A pouch cell in a toy's battery tray varies from 20 to 20.5 mm in width and must not rattle. This pad takes up the difference.

- Tray: 21.5 mm wide at its roof, its walls opening by 1° toward the mouth.
- The pad sits on one wall, whose flat is 14 mm long and 5.4 mm high.
- The cell rests against the opposite wall. It is pushed in and pulled out by two fingers at every charge, sliding past the pad.
- It must not press hard on the pouch.
- Temperature 0 to 40 °C.
- Quantity: 200,000 a year.

The gap beside the cell is 1.0 mm for the widest and 1.5 mm for the narrowest. A pad 1.5 mm thick would leave the narrowest about 0.1 mm of play, because the walls open, and let it rattle. This one is 2 mm thick: the narrowest cell squeezes the foam by about 0.4 mm, and the widest by 1.0 mm at most, half its thickness, which soft foam does without hurting the pouch. That makes the widest harder to push in than a thinner pad would, but not by much: soft open-cell polyurethane foam takes some 5 to 10 kPa to squeeze by half, which is 0.3 to 0.7 N on the pad's 65 mm².

In outline it is 13 x 5 mm, which leaves 0.5 mm at each end of the flat and 0.2 mm above and below, enough to place it by hand. Corners of 1 mm radius are less likely to be peeled up by a passing cell. It is die cut from self-adhesive foam tape, so it needs no separate glue.

CAD program (FreeCAD, mm):

```python
"""Foam pad."""

import FreeCAD as App
import Part
from FreeCAD import Vector

FOAM_H = 5
FOAM_W = 13
FOAM_T = 2
FOAM_R = 1

pad = Part.makeBox(FOAM_H, FOAM_W, FOAM_T, Vector(-FOAM_H / 2, -FOAM_W / 2, 0))
corners = [e for e in pad.Edges if e.BoundBox.ZLength > FOAM_T / 2]

result = pad.makeFillet(FOAM_R, corners)
Part.show(result)
```
